Heat from a small motor driver has to get from the board down to a metal plate that carries it on to the housing. Datum: the plate's top, on the joint's axis.

- The board's underside is at 12 mm. A soft pad on top of this part needs 2 mm of that.
- The transistors sit between 17 and 29 mm from the axis, over a width of 32 mm.
- An encoder ring of 16 mm radius turns on the axis and must not be touched.
- Hexagon spacers stand 20.9 mm to each side, 5.5 mm across flats.
- Motor wires pass 33 mm from the axis.
- Two M3 × 10 screws come up through the 4 mm plate, 9.6 mm to each side and 21 from the axis.
- 3 W, with no more than 1 K through the part.
- 900 a year.

A plain block does this: 32 × 12 mm under the transistors, and 10 mm high to leave the pad its 2 mm. It keeps 1 mm from the encoder ring and 4 mm from the motor wires.

Aluminium 6061-T6 conducts well enough. Through 10 mm and 384 mm², 3 W costs about 0.5 K; copper would gain little and weigh three times as much.

Flat bar gives two of the sizes, so the piece is only sawn to length, drilled and tapped in a jig. The two M3 threads go right through, which is simpler than blind holes, and the screws reach 6 mm into them. They lie 4 mm from the edge by the encoder, where the plate has its holes.

The part in build123d (millimetres):

```python
"""Small heat block."""

import math
from collections import namedtuple
from types import SimpleNamespace
from build123d import *

LEAD = 0.5  # lead-in chamfer
PITCH = {2.5: 0.45, 3: 0.5, 4: 0.7, 5: 0.8, 6: 1, 8: 1.25, 10: 1.5, 16: 2}
Bearing = namedtuple("Bearing", "number bore d width grams flange", defaults=(0,))
B6706 = Bearing(6706, 30, 37, 4, 8)
B6704 = Bearing(6704, 20, 27, 4, 6)
F6702 = Bearing("F6702", 15, 21, 4, 4, 0.8)
OUTPUT_READER_PLUG = (4.5, 10.25, 5)
Connector = namedtuple("Connector", "series length width height poles pitch hole amps")
XT30, XT60 = Connector("XT30", 18, 10.2, 5.2, 2, 5, 1.9, 15), Connector("XT60", 26, 15.5, 8.1, 2, 7.2, 2.7, 30)
MR30 = Connector("MR30", 18, 11.9, 5.3, 3, 3.5, 1.9, 15)
SIGNAL_WIRE = 2
WIRE_HEIGHT = 4
Core = namedtuple("Core", "d colour pole")
STOP_A, STOP_B = Core(1.5, "white", -3), Core(1.5, "brown", 3)
LOGIC = Core(1, "blue", -1)
BUS = Core(SIGNAL_WIRE, "green", 0.5)
Loom = namedtuple("Loom", "name wire bend fan turn plug control")
HEAVY = Loom("Large", 3.6, 11, 13, 30, XT60, (STOP_A, LOGIC, BUS, STOP_B))
LIGHT = Loom("Small", 2.4, 8, 10, 25, XT30, HEAVY.control)
RunEnd = namedtuple("RunEnd", "loom x y turn")
BAND_WALL = 2
NECK_GAP = 1
PILOT = 2
SPRING_GAP = 1  # fitted height of the wave spring
RETAINER = 2.5
SHAFT_SEAL = 4
RING_WIDTH = 5
READER = 3.5
READER_GAP = 0.5
PLATE = 4
BOARD = 1.6
BOARD_PILLAR = 12
HEAT_BLOCK = 10
SIGNAL_ROW = (-14, -5.5, 12.5)


def joint_size(**sizes):
    """One size of joint, with the levels along its axis worked out from the output to the cap.

    mouth, branch, top, seam: from the origin to the output end, the branch's shoulder, the cap's crown and the middle of its seam.
    cap_screws: the angle and length of each. legs, window: height of the brake plate's four legs, and the gap between them.
    rated, average, peak: the gear's rated torque, and its limits for the average and the repeated peak torque. amps: the motor's peak current, rms.
    gear_lead: the chamfer at the mouth of the gear's seat, where that seat is no wider than the output flange that turns in it.
    pocket_lean: the back of the branch's pocket leans so far, which thickens the wall that feeds the gear's ring as the casting freezes.
    """
    j = SimpleNamespace(**sizes)
    j.r = j.d / 2
    j.neck_r, j.neck, j.throat_r = j.r - BAND_WALL, j.band - NECK_GAP, j.spigot / 2 - j.rim
    j.reach = j.mouth + j.band  # to the output flange's seat
    j.z_web = j.z_gear - j.web
    j.z_race = j.z_gear + j.spline_width + 2
    j.z_back = j.z_gear + j.gear_length
    j.z_front = j.z_back - PILOT + RETAINER
    j.z_seal = j.z_front - 2 - SHAFT_SEAL
    j.z_ring = j.z_back + j.front.width + 2
    j.z_stack = j.z_ring + 1 + j.end_turns
    j.z_end = j.z_stack + j.stack + j.end_turns + 1 + PILOT
    j.z_brake = j.z_end + j.end_plate
    j.z_rear = j.z_brake - 2 - SPRING_GAP - j.rear.width
    j.z_plate = j.z_brake + j.legs
    j.z_top = j.z_plate + PLATE
    j.z_tail = j.z_plate - READER - READER_GAP
    j.brake_width = j.z_tail - RING_WIDTH - 1 - j.z_brake
    j.z_board = j.z_top + BOARD_PILLAR
    j.z_tube = j.z_web + 2.5
    j.tube_length = j.z_top + READER + READER_GAP + RING_WIDTH + LEAD - j.z_tube
    j.z_guide = j.z_plate + j.guide.flange
    j.z_nose = j.z_seal - 1.5
    j.z_hub = j.z_nose - j.hub_screw[1] + 2 * j.hub_screw[0]
    j.tail_d, j.flats, j.tip_d = j.rear.bore - 0.5, j.rear.bore - 2, j.rear.bore - 2.5
    j.gear_pilot, j.retainer_d = j.spline_d + 3, j.front.d + 20
    j.pillar_r, j.board_r = (j.cartridge_d + j.stator_d) / 4, j.cartridge_d / 2
    j.drop_r = j.r - j.wall - j.branch_loom.wire / 2 - 2.2  # where the harness runs down beside the drive
    j.tube_bend = j.tube_bore / 2 + 3
    j.ties = [RunEnd(j.tube_loom, -j.tube_bend - 1.5, 0, HEAVY.turn if j.tube_loom is HEAVY else 0),
              RunEnd(j.branch_loom, min(j.drop_r - j.branch_loom.bend - 1.5, j.board_r - 4), j.drop_y, j.branch_loom.turn)]
    j.z_wires = j.z_board + BOARD + WIRE_HEIGHT
    j.rise_y = j.motor_y + 3 * j.phase_wire  # where the motor's wires rise past the flat of plate and driver
    j.notch = 2 * math.ceil(1.5 * j.phase_wire + 0.5)  # for the three side by side
    j.flat_y = math.floor(j.rise_y - 1.5 * j.phase_wire)
    j.signal_x = round(math.sqrt(j.board_r ** 2 - (SIGNAL_ROW[-1] + OUTPUT_READER_PLUG[1] / 2) ** 2) - 2)
    return j


SMALL = joint_size(
    name="Small", d=95, mouth=60, branch=55, blend=51, band=12,
    top=68, seam=35.5, cap_round=15, cap_screw_r=38.5, cap_recess=7, cap_screws={15: 18, 135: 40, 255: 35},
    wall=4, bulkhead=8, pocket=22, pocket_lean=0, spigot=80, rim=8, neck_screws=8, neck_screw=(3, 12), dowel=(3, 8),
    gear_size=17, ratio=101, gear_d=80, gear_lead=1, z_gear=-53, gear_length=26, gear_pcd=74, gear_screw=(3, 25), pitch_d=44,
    spline_d=60, spline_width=11, spline_pcd=54, spline_screw=(3, 14), web=8,
    hub_pcd=25.5, hub_screw=(2.5, 12), nose_d=21, nose_seal=3, seal_d=37, shaft_bore=15.6, front=B6706, rear=B6704, guide=F6702,
    cartridge_d=66, stator_d=52, stator_bore=36, rotor_bore=26, stack=16, end_turns=4, end_plate=4, retainer_screw=(2.5, 8),
    brake_d=50, brake_pcd=43, brake_screw=(2.5, 16), ring_d=32, legs=25, window=28, block=(32, 12),
    lead_r=22.5, phase_wire=1.4, motor_y=29.5, motor_plug=MR30, tube_d=15, tube_bore=12, drop_y=-1.5, tube_loom=LIGHT, branch_loom=LIGHT,
    watts=190, motor_nm=0.6, brake_nm=0.6, preload=30, rated=31, average=51, peak=70, speed=180, amps=7,
    gear_grams=570, stator_grams=160, rotor_grams=50, brake_grams=147)
UP = (Align.CENTER, Align.CENTER, Align.MIN)
FLIP = Rot(180, 0, 0)
Holes = namedtuple("Holes", "places d depth kind blind sink pitch", defaults=("drill", False, 0, None))
Cove = namedtuple("Cove", "r z radius")  # a rounded inside corner of a half section


def first_drill(holes):
    """Diameter and full depth of the drill that goes ahead of a tap or reamer."""
    if holes.kind == "tap":
        pitch = holes.pitch or PITCH[holes.d]
        return round(holes.d - pitch, 2), holes.depth + 3 * pitch
    return round(holes.d) - 0.15 if holes.kind == "ream" else holes.d, holes.depth


def drill(*patterns):
    """Cuts hole patterns into the part that is being built."""
    for holes in patterns:
        r, sink = holes.d / 2, holes.sink / 2
        wall = [(sink, 0.5), (sink, 0), (r, r - sink)] if sink else [(r, 0.5)]
        core, deep = first_drill(holes)
        floor = [(core / 2, -holes.depth), (core / 2, -deep), (0, -deep - 0.3 * core)] if holes.blind else [(0, -holes.depth)]
        cutter = turned(list(dict.fromkeys([(0, 0.5), *wall, (r, -holes.depth), *floor])))
        with Locations(*holes.places):
            add(cutter, mode=Mode.SUBTRACT)


def chamfered(corners):
    """A half section (r, z); a third number chamfers that corner."""
    points = []
    for k, (r, z, *size) in enumerate(corners):
        if not any(size):
            points.append((r, z))
            continue
        for other in (corners[k - 1], corners[(k + 1) % len(corners)]):
            share = size[0] / math.dist((r, z), other[:2])
            points.append((r + (other[0] - r) * share, z + (other[1] - z) * share))
    return points


def half_section(corners):
    sharp = [corner[:2] if isinstance(corner, Cove) else corner for corner in corners]
    face = Face(Wire.make_polygon([(r, 0, z) for r, z in chamfered(sharp)]))
    for cove in (corner for corner in corners if isinstance(corner, Cove)):
        face = face.fillet_2d(cove.radius, face.vertices().sort_by_distance((cove.r, 0, cove.z))[:1])
    return face


def turned(corners):
    return Solid.revolve(half_section(corners), 360, Axis.Z)


def block_place(j):
    return Pos(0, j.ring_d / 2 + 1 + j.block[1] / 2)


def block_screws(j, z):
    return [Pos(side * 0.3 * j.block[0], j.ring_d / 2 + 5, z) * FLIP for side in (-1, 1)]


def heat_block_holes(j):
    return [Holes(block_screws(j, 0), 3, HEAT_BLOCK + 0.5, "tap")]


j = SMALL

with BuildPart() as block:
    with Locations(block_place(j)):
        Box(*j.block, HEAT_BLOCK, align=UP)
    drill(*heat_block_holes(j))

result = block.part
```
